This part closes a hand-held toy base from below and carries its thumb-worked drive. Millimetres from the twist axis, front negative; heights above the table.
- Shell: rim at 1.5, 133 × 125 overall. Five 2.6 × 8 screws (head 4.9) at (±36, −32), (±60, 43.5), (0, −43); shell bosses end at 4.3.
- Buttons at (±56, 56): 13 foot, stops at 1.5, 30 N.
- From each button a 7.4 wide slider runs at height 1.5, 39.4° to the centre line, passing 7.7 from the axis.
- Along that line: crank trunnions, 2.6 diameter, at 9.4, height 11.4, 47 N; 4.5 return spring bears at 35.
- Rotor: bore 4.2, hub 6.7, seat at 2, side load 56 N. It twists 34° each way, with its disc's underside at 7.6, a 3.5 peg 15 ahead that reaches down to 1.7 between the centring spring's legs, and a 10 wide tiller, underside at 5.8, that runs out through a slot in the shell's rear wall (outer face at 45) to the joystick.
- Centring spring: coil bore 10.6, its two legs, from 2.5 up, are held 5.8 apart at 10.3 ahead.
- 200,000 a year; often dropped.

The drive is built up on this plate, so its lower guides stand here and assembly goes straight down. At 200,000 a year it is one ABS moulding, tough enough for falls. The floor is 1.5 mm thick, with only the screw holes and the spindle's bore open underneath.

Each button foot runs in a round guide with a 13.2 mm bore at the floor, open toward the slider, and the floor ends its stroke. Two cradle walls join the guide and hold the crank's trunnions in open-topped seats. Low ribs leave the slider 0.15 mm a side, and a small post takes the return spring.

The rotor turns on a 4 mm spindle, cored from below to avoid a sink. Round it stands a 9.7 mm arbor for the centring spring; a rib ahead holds the legs and two low rails carry the lower one. Screw heads sit 2.8 mm deep, clear of the table.

The model, in FreeCAD:

```python
"""Bottom plate."""

import FreeCAD as App
import Part
from FreeCAD import Vector
from math import asin, atan2, cos, degrees, hypot, radians, sin, tan

WALL, RIB, PLAY, FIT = 1.5, 1.1, 0.15, 0.2  # PLAY on each side of a guide, FIT across a pin
SEATED, LEAD_IN = 0.05, 0.3  # SEATED: the share of a FIT that lies on the loaded side
DRAFT, FINE_DRAFT, SIDE_DRAFT = 1, 0.6, 1.5
PLATE_T = 1.5
DECK_Z = 15.5
CEILING_Z = DECK_Z - WALL
NOSE_Y, CORNER, WAIST = -57.5, (48, -41.5), (32.5, 12.5)
WING_X, WING_Y, REAR_Y = 66.5, 68.5, 45
BLOCK_ROOM_Y = 26
DECK_START_Y = -10
BOSS_RING = (36, -32)
LIP_H, LIP_END_Y = 1.5, 38
SCREWS = [BOSS_RING, (-BOSS_RING[0], BOSS_RING[1]), (60, 43.5), (-60, 43.5), (0, -43)]
SCREW_Z = 2.8
TOWER_D = 8.6
HEAD_ROOM_D = 5.6
CLEAR_D = 2.9
TOWER_Z = SCREW_Z + WALL
BUTTON_AT = (56, 56)
FOOT_D = 13
GUIDE_TOP_Z = 13.7
PIVOT_U = 9.4
PIVOT_Z = 11.4
TRUNNION_D = 2.6
CRADLE_L = 9
SLIDER_W = 7.4
SLIDER_H = 5.8
SLIDER_OFFSET = 7.7
SLIDER_GUIDES_U = (23, 55)
TAIL_H = 3.4
COIL_D = 4.5
COIL_FITTED = 22
COIL_U = 13
ABUTMENT_T = 1.5
ABUTMENT_U = COIL_U + COIL_FITTED
CRADLE_V = SLIDER_W / 2 + 0.3 + WALL / 2
PUSH_ANGLE = degrees(atan2(*BUTTON_AT) - asin(SLIDER_OFFSET / hypot(*BUTTON_AT)))
SIDES = {"left": 1, "right": -1}
DRIVES = {s: App.Placement(Vector(s * BUTTON_AT[0], BUTTON_AT[1], 0), App.Rotation(Vector(0, 0, 1), -90 - s * PUSH_ANGLE))
          for s in SIDES.values()}
TWIST = 34  # each way
DISC_Z = 7.6
END_FLOAT = 0.2
SPINDLE_D, HUB_D, SEAT_Z = 4, 6.7, 2
TILLER_W = 10
TILLER_Z = 5.8
TORSION_R = 5.6
TORSION_WIRE = 0.6
LEGS_MEET_R = 24
ANCHOR_R = 10.3
ANCHOR_T = 2
ARBOR_D, ARBOR_TOP_Z, RAIL_Z, RAILS_R, RAIL_ARC = 9.7, 4.8, 2.5, (12.2, 17.8), 55
LEG_ANGLE = asin(TORSION_R / LEGS_MEET_R)


def slope(angle):
    return tan(radians(angle))


def mirrored(half):
    """A whole outline from its +x half."""
    return half + [(-x, y, r) for x, y, r in reversed(half) if x]


def rectangle(x, y, length, width, radius=0):
    """The corners of a rectangle centred on (x, y)."""
    a, b = length / 2, width / 2
    return [(x - a, y - b, radius), (x + a, y - b, radius), (x + a, y + b, radius), (x - a, y + b, radius)]


def outline(corners, inset=0, z=0):
    """A polygon with rounded corners, drawn in by inset. The corners run counterclockwise."""
    points = [Vector(x, y, z) for x, y, radius in corners]
    ways = [(b - a).normalize() for a, b in zip(points, points[1:] + points[:1])]
    turns = []
    for i, point in enumerate(points):
        radius = corners[i][2]
        before, after = ways[i - 1], ways[i]
        inward = Vector(-before.y - after.y, before.x + after.x, 0)
        share = 1 + before.dot(after)
        point = point + inward * (inset / share)
        if not radius:
            turns.append((point, None, point))
            continue
        turn = before.cross(after).z
        side = 1 if turn > 0 else -1
        radius -= side * inset
        reach = radius * abs(turn) / share
        start, end = point - before * reach, point + after * reach
        centre = start + Vector(-before.y, before.x, 0) * (side * radius)
        middle = centre - inward.normalize() * (side * radius)
        turns.append((start, middle, end))
    edges = []
    for i, (start, middle, end) in enumerate(turns):
        last = turns[i - 1][2]
        if last.distanceToPoint(start) > 1e-6:
            edges.append(Part.LineSegment(last, start).toShape())
        if middle is not None:
            edges.append(Part.Arc(start, middle, end).toShape())
    return Part.Wire(edges)


def prism(corners, z, height, inset=0):
    return Part.Face(outline(corners, inset, z)).extrude(Vector(0, 0, height))


def tapered(corners, z, height, taper):
    return Part.makeLoft([outline(corners, 0, z), outline(corners, height * slope(taper), z + height)], True, True)


def tapered_round(radius, height, taper, at):
    return Part.makeCone(radius, radius - height * slope(taper), height, at)


def flank_x(y):
    return CORNER[0] + (WAIST[0] - CORNER[0]) * (y - CORNER[1]) / (WAIST[1] - CORNER[1])


def block_outline(end_y):
    return mirrored([(0, NOSE_Y, 12), (*CORNER, 6), (flank_x(end_y), end_y, 4)])


def deck_outline():
    return mirrored([(flank_x(DECK_START_Y) - 0.3, DECK_START_Y, 4), (WAIST[0] - 0.3, WAIST[1], 7), (WING_X, WAIST[1], 7),
                     (WING_X, WING_Y, 9), (41.5, WING_Y, 7), (39, REAR_Y, 5)])


def tiller_x(y):
    """Where the tiller's outer side lies at the end of the twist."""
    return y * slope(TWIST) + TILLER_W / 2 / cos(radians(TWIST))


def tiller_fan(start, end, extra):
    return mirrored([(tiller_x(y) + extra, y, 0) for y in (start, end)])


def along_drives(*shapes):
    """The shapes, drawn in (u, v), beside both sliders."""
    return [shape.transformed(drive.toMatrix()) for drive in DRIVES.values() for shape in shapes]


def leg_gap(radius):
    """From the centre line to the inner side of a leg of the centring spring."""
    return (LEGS_MEET_R - radius) * sin(LEG_ANGLE) - TORSION_WIRE / 2


def arc_slot(radius, width, half_angle, z):
    """A slot with round ends along an arc about the origin, centred on -y."""
    a = radians(half_angle)
    r = width / 2

    def at(distance, angle):
        return Vector(distance * sin(angle), -distance * cos(angle), z)

    end = at(radius, a) + Vector(cos(a), sin(a), 0) * r
    start = Vector(-end.x, end.y, z)
    outer, inner = radius + r, radius - r
    arcs = [
        Part.Arc(at(outer, -a), at(outer, 0), at(outer, a)),
        Part.Arc(at(outer, a), end, at(inner, a)),
        Part.Arc(at(inner, a), at(inner, 0), at(inner, -a)),
        Part.Arc(at(inner, -a), start, at(outer, -a)),
    ]
    return Part.Face(Part.Wire([arc.toShape() for arc in arcs]))


block, deck = block_outline(BLOCK_ROOM_Y), deck_outline()
plate = prism(block, 0, PLATE_T).fuse(prism(deck, 0, PLATE_T)).removeSplitter()

# Locating lip, and the sill under the joystick
lip = prism(block, PLATE_T, LIP_H, WALL + PLAY).fuse(prism(deck, PLATE_T, LIP_H, WALL + PLAY))
lip = lip.cut(prism(block, PLATE_T, LIP_H, WALL + PLAY + RIB))
lip = lip.cut(prism(deck, PLATE_T, LIP_H, WALL + PLAY + RIB))
lip = lip.cut(Part.makeBox(3 * WING_X, WING_Y, LIP_H, Vector(-1.5 * WING_X, LIP_END_Y, PLATE_T)))
sill = tapered(tiller_fan(REAR_Y - WALL, REAR_Y - 0.1, -PLAY), PLATE_T, TILLER_Z - 0.3 - PLATE_T, SIDE_DRAFT)
plate = plate.fuse([lip, sill]).removeSplitter()

# Screw towers
plate = plate.fuse([tapered_round(TOWER_D / 2, TOWER_Z - PLATE_T, DRAFT, Vector(x, y, PLATE_T)) for x, y in SCREWS])
plate = plate.cut([tapered_round(HEAD_ROOM_D / 2, SCREW_Z, DRAFT, Vector(x, y, 0)) for x, y in SCREWS])
plate = plate.cut([Part.makeCylinder(CLEAR_D / 2, TOWER_Z, Vector(x, y, 0)) for x, y in SCREWS])

# Button guides, open toward the sliders, and the cranks' cradles
base = Vector(0, 0, PLATE_T)
guide = tapered_round((FOOT_D + FIT) / 2 + WALL, GUIDE_TOP_Z - PLATE_T, FINE_DRAFT, base)
guide = guide.fuse([tapered(rectangle(PIVOT_U, s * CRADLE_V, CRADLE_L, WALL), PLATE_T, PIVOT_Z + 1 - PLATE_T, FINE_DRAFT)
                    for s in SIDES.values()])
guide = guide.cut(tapered_round((FOOT_D + FIT) / 2, CEILING_Z, -FINE_DRAFT, base))
guide = guide.cut(tapered(rectangle(FOOT_D / 2, 0, FOOT_D, 2 * CRADLE_V - WALL + 0.1), PLATE_T, CEILING_Z, -FINE_DRAFT))
mouth = (FOOT_D + FIT) / 2 + (GUIDE_TOP_Z - PLATE_T) * slope(FINE_DRAFT)
guide = guide.cut(Part.makeCone(mouth - LEAD_IN, mouth + LEAD_IN, 2 * LEAD_IN, Vector(0, 0, GUIDE_TOP_Z - 2 * LEAD_IN)))
seat = (TRUNNION_D + FIT) / 2
pivot = Vector(PIVOT_U + FIT / 2 - SEATED, -CRADLE_V - WALL, PIVOT_Z + FIT / 2 - SEATED)
sides = Part.makePolygon([pivot + Vector(x, 0, z) for x, z in [
    (seat, 0), (seat, 1 - 1.5 * LEAD_IN), (seat + LEAD_IN, 1),
    (-seat - LEAD_IN, 1), (-seat, 1 - 1.5 * LEAD_IN), (-seat, 0)]])
bottom = Part.Arc(pivot + Vector(-seat, 0, 0), pivot + Vector(0, 0, -seat), pivot + Vector(seat, 0, 0)).toShape()
guide = guide.cut(Part.Face(Part.Wire([bottom] + sides.Edges)).extrude(Vector(0, 2 * (CRADLE_V + WALL), 0)))
plate = plate.fuse(along_drives(guide)).removeSplitter()

# Slider guides, and the abutments of the button springs
slider_guides = [tapered(rectangle(u, s * (SLIDER_W / 2 + PLAY + RIB / 2), 10, RIB), PLATE_T, TAIL_H, 2 * DRAFT)
                 for u in SLIDER_GUIDES_U for s in SIDES.values()]
abutment = tapered(rectangle(ABUTMENT_U + ABUTMENT_T / 2, 0, ABUTMENT_T, COIL_D), PLATE_T, SLIDER_H - 0.5, FINE_DRAFT)
plate = plate.fuse(along_drives(*slider_guides, abutment))

# Rotor's spindle and thrust seat, inside the centring spring's arbor
top_z, bore, arbor, pad = DISC_Z - 0.4, HUB_D / 2 + 0.4, ARBOR_D / 2, TORSION_R + TORSION_WIRE
profile = [(0, PLATE_T), (pad, PLATE_T), (pad, RAIL_Z), (arbor, RAIL_Z), (arbor, ARBOR_TOP_Z - LEAD_IN),
           (arbor - LEAD_IN, ARBOR_TOP_Z), (bore, ARBOR_TOP_Z), (bore, SEAT_Z), (SPINDLE_D / 2, SEAT_Z),
           (SPINDLE_D / 2 - 0.05, top_z - 2 * LEAD_IN), (SPINDLE_D / 2 - 2 * LEAD_IN, top_z), (0, top_z), (0, PLATE_T)]
spindle = Part.Face(Part.makePolygon([Vector(x, 0, z) for x, z in profile])).revolve(Vector(0, 0, 0), Vector(0, 0, 1), 360)
plate = plate.fuse(spindle).removeSplitter()
plate = plate.cut(tapered_round(SPINDLE_D / 2 - 1.2, ARBOR_TOP_Z, FINE_DRAFT, Vector(0, 0, 0)))

# The spring's rib, too near the rotor's disc for a leg to slip over it, and two rails that carry the lower leg above the peg's point
anchor_l = 2 * (leg_gap(ANCHOR_R) - ANCHOR_T / 2) / cos(LEG_ANGLE) + ANCHOR_T
anchor_h = DISC_Z - END_FLOAT - PLATE_T
shoulder_h = anchor_h - 2 * LEAD_IN * cos(radians(FINE_DRAFT))
slot = rectangle(0, -ANCHOR_R, anchor_l, ANCHOR_T, ANCHOR_T / 2)
anchor = Part.makeLoft([
    outline(slot, 0, PLATE_T),
    outline(slot, shoulder_h * slope(FINE_DRAFT), PLATE_T + shoulder_h),
    outline(slot, anchor_h * slope(FINE_DRAFT) + 2 * LEAD_IN, PLATE_T + anchor_h),
], True, True)
rails = [arc_slot(radius, RIB, RAIL_ARC, PLATE_T).extrude(Vector(0, 0, RAIL_Z - PLATE_T)) for radius in RAILS_R]
plate = plate.fuse([anchor] + rails).removeSplitter()

result = plate
Part.show(result)
```
